- Carries the bending drive of a robot's wrist from the reducer's output to the wrist head. Datum: wrist centre; y along the bend axis, x towards the elbow; mm.
- Reducer output at y 109: 100 spigot, eight M10 threads on a 68 circle. It turns ±123°.
- The reducer's fixed case: 160 across up to y 74, with screw heads to y 82; 126 across up to y 104.
- Wrist head: flat pad at y 72, beyond x −104; four M8 threads at x −136 and −115, z ±25; two 6 dowels at x −125, z ±10.
- Torque up to 675 Nm, reversing.
- The reducer's screws must be shut off from spray.
- Low weight, since it rides at the arm's far end.
- 300 a year.

The yoke steps round the fixed case and down to the head's pad. Its two joints must be true to each other, so it is milled from 65 mm plate in two set-ups, with pilot, foot and dowel holes from one zero.

- Over the case it starts at y 86, which is 4 clear of the screw heads. A 130 recess clears the 126 part.
- The M10 heads sit in a 90 well on 13 of metal. Tightened to 40 kN, each presses 40,000 / 106 mm² = 377 MPa. 6061 would yield under that; 7075-T6 holds.
- At 675 Nm each of these screws carries 675 / (0.034 × 8) = 2.5 kN by friction.
- The neck to the foot is 80 wide, and passes the torque on whole, as a twist. The foot's four M8 screws lie 27 from their middle, so each must hold 675 / (0.027 × 4) = 6.25 kN by friction.
- Metal on metal, the foot would fail in this. Tightened to 25 kN, which presses 25,000 / 69 mm² = 362 MPa under the head, each screw would hold 0.15 × 25 = 3.75 kN, so the foot would slip at 3,750 × 0.108 = 405 Nm, 270 short. The dowels, 20 apart, would then get 270 / 0.02 = 13.5 kN each, or 480 MPa across a 6 pin, which is too much. So the foot ends at y 72.1, 0.1 short of the pad, and a diamond-coated friction shim 0.1 thick fills the gap, with holes for the screws and dowels: at a friction of 0.4 this holds 0.4 × 25,000 × 0.108 = 1,080 Nm.
- The shim only grips bare metal, so the foot is masked when the yoke is painted, and the joint goes together free of oil and sealant. The wrist head's designer is asked to keep the pad bare too.
- One dowel has a reamed hole and the other a slot, so small errors in their spacing don't bind.
- Four M4 threads round the well take a cap.

The model, in build123d:

```python
"""Wrist yoke."""

from collections import namedtuple
from math import asin, atan2, cos, dist, pi, radians, sin, tan
from build123d import *

STOCK = 4  # on cast faces that are machined
LEAD_IN = 0.8  # chamfer at the mouth of a seat
MILLED_PLAY = 0.06  # goes on seats over 100 where seat or spigot is milled, being past the boring head
PITCH = {3: 0.5, 4: 0.7, 5: 0.8, 6: 1, 8: 1.25, 10: 1.5, 12: 1.75, 16: 2, 20: 2.5, 24: 3}  # ISO 261
CLEAR = {3: 3.4, 4: 4.5, 5: 5.5, 6: 6.6, 8: 9, 10: 11, 12: 13.5, 16: 17.5, 20: 22, 24: 25}  # ISO 273
SOCKET_HEAD = {3: (5.5, 2.5), 4: (7, 3), 5: (8.5, 4), 6: (10, 5), 8: (13, 6), 10: (16, 8), 12: (18, 10), 16: (24, 14)}  # ISO 4762: head, key
DOWEL_SLOT = (1, 0.02)  # a second dowel's play, along its slot and across
CENTRE = (0, 0)
DOWN = (Align.CENTER, Align.CENTER, Align.MAX)
WAYS = {"+X": (1, 0, 0), "-X": (-1, 0, 0), "+Y": (0, 1, 0), "-Y": (0, -1, 0), "+Z": (0, 0, 1), "-Z": (0, 0, -1)}
Holes = namedtuple("Holes", "name way level spots d depth thread sink reamed through point", defaults=(0, None, False, False, 140))
Seat = namedtuple("Seat", "name way level at d depth cored fit", defaults=(0, True))
Land = namedtuple("Land", "name way level at d cored spigot above", defaults=(0, 0, 2 * STOCK))
Pocket = namedtuple("Pocket", "name way level belt above", defaults=(2 * STOCK,))
Groove = namedtuple("Groove", "name way level at d width")  # in a bore, from its level outward


def face_at(way, level, at=CENTRE):
    origin = {"X": (level, *at), "Y": (at[0], level, at[1]), "Z": (*at, level)}[way[1]]
    return Plane(origin, x_dir=(0, 1, 0) if way[1] == "X" else (1, 0, 0), z_dir=WAYS[way])


def on(way, level, at=CENTRE, turn=0):
    return face_at(way, level, at).location * Rot(0, 0, turn)


def polar(r, angle, centre=CENTRE):
    return (centre[0] + r * cos(radians(angle)), centre[1] + r * sin(radians(angle)))


def ring(count, circle, centre=CENTRE, first=0.5):
    """A bolt circle; its first hole lies that part of a pitch from the u axis."""
    return [polar(circle / 2, (k + first) * 360 / count, centre) for k in range(count)]


def seen(way, belt):
    """The belt in the coordinates of a face that looks that way."""
    return [(u, -v, r) for u, v, r in belt[::-1]] if way in ("+Y", "-Z", "-X") else list(belt)


def rounded(*corners):
    """The belt of a polygon whose corners are (u, v) or (u, v, radius)."""
    belt = []
    for k, (u, v, *radius) in enumerate(corners):
        a, b = ((Vector(*corners[(k + step) % len(corners)][:2]) - Vector(u, v)).normalized() for step in (-1, 1))
        r, sine = sum(radius), b.cross(a).Z
        centre = Vector(u, v) + (a + b) * (r / abs(sine) if r else 0)
        belt.append((centre.X, centre.Y, r if sine > 0 else -r))
    return belt


def oblong(u0, u1, v0, v1, r=0):
    return rounded((u0, v0, r), (u1, v0, r), (u1, v1, r), (u0, v1, r))


def disc(d, at=CENTRE):
    return [(*at, d / 2)]


def wraps(belt):
    """For each circle of a belt: where the belt meets it, the middle of the wrap, and where it leaves."""
    heads = [atan2(b[1] - a[1], b[0] - a[0]) - asin((b[2] - a[2]) / dist(a[:2], b[:2])) for a, b in zip(belt, belt[1:] + belt[:1])]
    out = []
    for k, (u, v, r) in enumerate(belt):
        turn = (heads[k] - heads[k - 1]) % (2 * pi) - (2 * pi if r < 0 else 0)
        out.append([(u + r * sin(heads[k - 1] + part * turn), v - r * cos(heads[k - 1] + part * turn)) for part in (0, 0.5, 1)])
    return out


def outline(belt, plane=Plane.XY):
    with BuildSketch(plane) as sketch:
        if len(belt) == 1:
            with Locations(belt[0][:2]):
                Circle(belt[0][2])
        else:
            points = wraps(belt)
            with BuildLine():
                for k, wrap in enumerate(points):
                    Line(points[k - 1][2], wrap[0])
                    if belt[k][2]:
                        ThreePointArc(*wrap)
            make_face()
    return sketch.sketch


def block(way, level, belt, height, mode=Mode.ADD):
    """A straight extrusion."""
    extrude(outline(seen(way, belt), face_at(way, level)), height, dir=WAYS[way], mode=mode)


def spin(axis, corners, at=CENTRE, mode=Mode.ADD):
    """A revolve of corners (radius, level) or (radius, level, fillet)."""
    plane = face_at("+" + axis, 0, at)
    section = outline(rounded(*corners), Plane(plane.origin, x_dir=plane.x_dir, z_dir=-plane.y_dir))
    revolve(section, Axis(plane.origin, plane.z_dir), mode=mode)


def tapped(name, way, level, spots, d, length, through=False):
    return Holes(name, way, level, spots, d, length if through else length + 2 * PITCH[d], length, through=through)


def bolted(name, way, level, spots, d, depth, sink=0):
    return Holes(name, way, level, spots, CLEAR[d], depth, sink=(SOCKET_HEAD[d][0] + 1, sink) if sink else None, through=True)


def dowel_slot(way, level, spots, d, depth):
    """A dowel or spigot at the first spot places the piece; the slot at the second points at it, and only keeps the piece from turning."""
    a, b = map(Vector, spots)
    ends = [b + (b - a).normalized() * side * DOWEL_SLOT[0] / 2 for side in (-1, 1)]
    return Pocket("dowel slot", way, level - sum(WAYS[way]) * depth, [(at.X, at.Y, (d + DOWEL_SLOT[1]) / 2) for at in ends], depth + 0.1)


def hole_and_slot(way, level, spots, d, depth):
    """For a pair of dowels."""
    return [Holes("dowel", way, level, spots[:1], d, depth, reamed=True), dowel_slot(way, level, spots, d, depth)]


def pilot_seat(name, way, level, at, d, depth, cored=0):
    return Seat(name, way, level, at, d + MILLED_PLAY * (d > 100), depth, cored)


def hole_cutter(holes):
    r = (holes.d - (PITCH[holes.d] if holes.thread else 0.2 * holes.reamed)) / 2
    depth = holes.depth + (holes.reamed and not holes.through)
    mouth, length = (holes.d, holes.thread) if holes.thread else holes.sink or (holes.d, holes.depth)
    with BuildPart() as cutter:
        Cylinder(mouth / 2, length, align=DOWN)
        spin("Z", [(0, -depth - (0 if holes.through else r / tan(radians(holes.point / 2)))), (r, -depth), (r, 0), (0, 0)])
    return cutter.part


def cutters(cut):
    """What a machined feature takes away."""
    if isinstance(cut, Holes):
        drill = hole_cutter(cut)
        return [on(cut.way, cut.level, at) * drill for at in cut.spots]
    with BuildPart() as cutter:
        if isinstance(cut, Pocket):
            block(cut.way, cut.level, cut.belt, cut.above)
        elif isinstance(cut, Groove):
            block(cut.way, cut.level, disc(cut.d, cut.at), cut.width)
        else:
            r, out = cut.d / 2, sum(WAYS[cut.way])
            if isinstance(cut, Land):
                corners = [(cut.spigot / 2, 0), (r, 0), (r, cut.above), (cut.spigot / 2, cut.above)]
            else:
                corners = [(0, -cut.depth), (r, -cut.depth), *([(r, -LEAD_IN), (r + LEAD_IN, 0)] if cut.fit else [(r, 0)]), (0, 0)]
            spin(cut.way[1], [(q, cut.level + out * h) for q, h in corners], cut.at)
    return [cutter.part]


def machine(*cuts):
    """Takes the machined features off the part in hand: faces and seats first, then the holes."""
    for drilled in (False, True):
        if tools := [tool for cut in cuts if isinstance(cut, Holes) == drilled for tool in cutters(cut)]:
            add(tools, mode=Mode.SUBTRACT)


Reducer = namedtuple("Reducer", "d flange pilot rear front output reach case_screws output_screws ratio")  # screws: count, size, circle
REDUCER_5 = Reducer(160, 16, 126, 16, 46, 100, 51, (10, 8, 144), (8, 10, 68), 80)
REDUCER_5_Y = 58
FRICTION_SHIM_T = 0.1  # diamond-coated; it lies between the foot and the head's pad, which is at 72
YOKE_FOOT_Y, YOKE_SKIRT_Y, YOKE_OUT_Y = 72 + FRICTION_SHIM_T, 86, 134
YOKE_SEAT_Y = REDUCER_5_Y + REDUCER_5.reach
YOKE_HEADS_Y = YOKE_SEAT_Y + 13
YOKE = [(0, 0, 83), (-98, 70, -30), (-134, 26, 12), (-134, -26, 12), (-98, -70, -30)]
YOKE_FOOT_X = -104
YOKE_SCREWS, YOKE_DOWELS = [(x, z) for x in (-136, -115) for z in (-25, 25)], [(-125, z) for z in (-10, 10)]
CAP_SCREWS = ring(4, 108)


def output_ring(reducer, centre=CENTRE):
    return ring(reducer.output_screws[0], reducer.output_screws[2], centre)


YOKE_CUTS = [
    Pocket("step to the foot", "-Y", YOKE_SKIRT_Y, oblong(YOKE_FOOT_X, 100, -100, 100, 11), YOKE_SKIRT_Y - YOKE_FOOT_Y),
    Seat("skirt", "-Y", YOKE_SKIRT_Y, CENTRE, REDUCER_5.pilot + 4, YOKE_SEAT_Y - 3 - YOKE_SKIRT_Y, fit=False),
    pilot_seat("reducer 5 pilot", "-Y", YOKE_SEAT_Y - 3, CENTRE, REDUCER_5.output, 3),
    *hole_and_slot("-Y", YOKE_FOOT_Y, YOKE_DOWELS, 6, 10),
    Seat("screw well", "+Y", YOKE_OUT_Y, CENTRE, 90, YOKE_OUT_Y - YOKE_HEADS_Y),
    bolted("reducer screws", "+Y", YOKE_HEADS_Y, output_ring(REDUCER_5), 10, YOKE_HEADS_Y - YOKE_SEAT_Y),
    bolted("foot screws", "+Y", YOKE_OUT_Y, YOKE_SCREWS, 8, YOKE_OUT_Y - YOKE_FOOT_Y, 14),
    tapped("cap screws", "+Y", YOKE_OUT_Y, CAP_SCREWS, 4, 9),
]

with BuildPart() as yoke:
    block("+Y", YOKE_FOOT_Y, YOKE, YOKE_OUT_Y - YOKE_FOOT_Y)
    fillet(yoke.edges().group_by(Axis.Y)[-1], 2)
    machine(*YOKE_CUTS)

result = yoke.part
```
